- Guides the plunger of a pull solenoid and separates it from the coil.
- Plunger: steel, 16.34 mm, hard chromed, 12 mm stroke, 20,000 cycles.
- Measured from the front stop washer, on which the tube's front end rests: a steel nose with a 17.6 mm bore surrounds the first 19 mm; then comes a plastic coil former with a 17.7 mm bore; a steel end disc lies at 53.4 mm.
- A fixed steel pole, 16.34 mm, enters from the rear. It carries a 14 x 1.5 mm O-ring in a 14.1 mm groove, centred 3 mm from the disc, which must seal in the tube against potting resin.
- Flux has to cross the wall into the plunger, but must not run along the tube to the pole.
- Windings may reach 150 °C.
- 50,000 a year, at low cost.

Steel would short the flux from nose to pole, so the tube is brass, C260. Every tenth of wall is also a gap that the flux must cross, so I want it thin. Drawn tube of 11/16 inch (17.46 mm) is a stock size that fits the nose with 0.14 mm to spare for bonding. Reamed to 16.5 mm it leaves a 0.48 mm wall and gives the plunger 0.16 mm of play.

The length is 52.8 mm, 0.6 mm short of the end disc, so that the disc seats on the can and never on the tube.

The O-ring stands about 17 mm across before it enters, and a sharp edge would cut it. Each mouth therefore opens to 17 mm over a 1 mm taper. Both ends are alike, so the tube cannot be fitted the wrong way round. It is turned, reamed and parted off in one run.

The model, in FreeCAD:

```python
"""Guide tube. Captive between stop washer and end disc, and bonded in the nose before the plunger goes in. Both ends are alike."""

import FreeCAD as App
import Part
from FreeCAD import Vector

INCH = 25.4
FLANGE_T = 3.2
NOSE_L = 16.5
TIP_T = 1.5
CAN_L = 43.5
RIM_T = 1.1
SEAL_H = 3
WASHER_T = 1.2
TUBE_D, TUBE_BORE, TUBE_GAP = 11 / 16 * INCH, 16.5, 0.6
TAPER, TAPER_L = 0.25, 1  # lead-ins of tube and pole
DISC_T = 3
CAN_Z = -FLANGE_T - CAN_L
SEAL_Z = NOSE_L - TIP_T - SEAL_H
WASHER_Z = SEAL_Z - WASHER_T
DISC_Z = CAN_Z + RIM_T
POLE_Z = DISC_Z + DISC_T
TUBE_L = WASHER_Z - POLE_Z - TUBE_GAP


def half_section(points):
    """Half of a round piece's section, as (radius, z)."""
    return Part.Face(Part.makePolygon([Vector(r, 0, z) for r, z in points + points[:1]]))


bore = TUBE_BORE / 2
tube = half_section(
    [
        (bore, TAPER_L),
        (bore + TAPER, 0),
        (TUBE_D / 2, 0),
        (TUBE_D / 2, TUBE_L),
        (bore + TAPER, TUBE_L),
        (bore, TUBE_L - TAPER_L),
    ]
).revolve(Vector(0, 0, 0), Vector(0, 0, 1), 360)

result = tube
Part.show(result)
```
